A sliding contact is needed for a servo's position sensor. It rides under a plastic slider and joins two printed tracks on the board below, over 13.5 mm of travel at about 200 mm/s.

Datum: the middle of the slider's flat underside, x along the travel.

- The underside runs from x -2.45 to 2.45. Two 0.5 mm plastic pegs stand on it at x -1.8 and -0.6, on the centre line.
- The tracks' surface lies 1.15 mm below. Each track is 1.0 mm wide, centred 0.65 mm either side of the centre line.
- Walls on the slider leave a channel 2.6 mm wide, and end at x 4.05.

Total contact force should be 0.05 to 0.12 N: enough to keep contact in vibration, little enough to spare the ink. The signal is a few milliamperes at most, in room air. Quantity: 100,000 a year.

Contact must survive vibration and specks of dirt, so each track gets two fingers that move separately. All four are 0.3 mm wide. Those on one track span 0.25 to 1.05 mm from the centre line, 0.1 mm inside its edges.

Phosphor bronze strip, 0.06 mm thick, is springy enough and suits a progressive die. Gold plating keeps a light contact from going dull.

A finger bends over about 2.5 mm, which gives 3EI/L³ = 0.11 N/mm, or 0.46 N/mm for all four. The 0.6 mm of undivided arm behind them bends too, which brings the four down to about 0.3 N/mm. Forming the tips some 0.3 mm too low puts about 0.02 N on each finger, 0.09 N in all. The shape here is the installed one.

The flat root has two 0.6 mm holes for the pegs. From there the arm slopes down at 21°, and a heel of 0.3 mm inside radius turns the tip up, so that it slides both ways without digging in. The tips end at x 3.5, inside the walls' 4.05, and the whole is 2.1 mm wide in the 2.6 mm channel.

The model, in build123d:

```python
"""Wiper. Origin under the middle of the slider's foot; two fingers run on each track."""

from math import cos, radians, sin
from build123d import *

TRACK_OFFSET = 0.65
FILM_T = 0.05
SLIDER_L = 4.9
FOOT_Z0 = 1.2
PEG_XS = (-1.8, -0.6)
WIPER_T, WIPER_BEND_R = 0.06, 0.3
WIPER_ROOT_X0, WIPER_ROOT_X1 = -SLIDER_L / 2, 0.1
WIPER_SLOPE = 21
WIPER_TIP_TURN = 55
WIPER_TIP_L = 0.3
WIPER_HOLE_D, FINGER_W, FINGER_GAP, FINGER_ROOT_L = 0.6, 0.3, 0.2, 0.5
WIPER_W = 2 * (TRACK_OFFSET + FINGER_W) + FINGER_GAP
WIPER_MID_R = WIPER_BEND_R + WIPER_T / 2
WIPER_ARM_L = (FOOT_Z0 - FILM_T - WIPER_T - 2 * WIPER_MID_R * (1 - cos(radians(WIPER_SLOPE)))) / sin(radians(WIPER_SLOPE))


def wiper_slits():
    """Middle and width of each slit between the fingers."""
    return [(-TRACK_OFFSET, FINGER_GAP), (0, 2 * (TRACK_OFFSET - FINGER_W) - FINGER_GAP), (TRACK_OFFSET, FINGER_GAP)]


down = Vector(cos(radians(WIPER_SLOPE)), -sin(radians(WIPER_SLOPE)))
with BuildPart() as wiper:
    with BuildSketch(Plane.XZ):
        with BuildLine():
            root = Line((WIPER_ROOT_X0, -WIPER_T / 2), (WIPER_ROOT_X1, -WIPER_T / 2))
            knee = JernArc(root @ 1, root % 1, WIPER_MID_R, -WIPER_SLOPE)
            arm = Line(knee @ 1, knee @ 1 + down * WIPER_ARM_L)
            heel = JernArc(arm @ 1, down, WIPER_MID_R, WIPER_TIP_TURN)
            Line(heel @ 1, heel @ 1 + (heel % 1) * WIPER_TIP_L)
        trace(line_width=WIPER_T)
    extrude(amount=WIPER_W / 2, both=True)
    with Locations(*[(x, 0) for x in PEG_XS]):
        Hole(WIPER_HOLE_D / 2)
    crotch = knee @ 1 + down * FINGER_ROOT_L
    with BuildSketch(Plane((crotch.X, 0, crotch.Y), x_dir=(down.X, 0, down.Y), z_dir=(-down.Y, 0, down.X))):
        for y, w in wiper_slits():
            with Locations((0, y)):
                SlotOverall(2 * WIPER_ARM_L, w, align=(Align.MIN, Align.CENTER))
    extrude(amount=FOOT_Z0 / 2, both=True, mode=Mode.SUBTRACT)

result = wiper.part
```
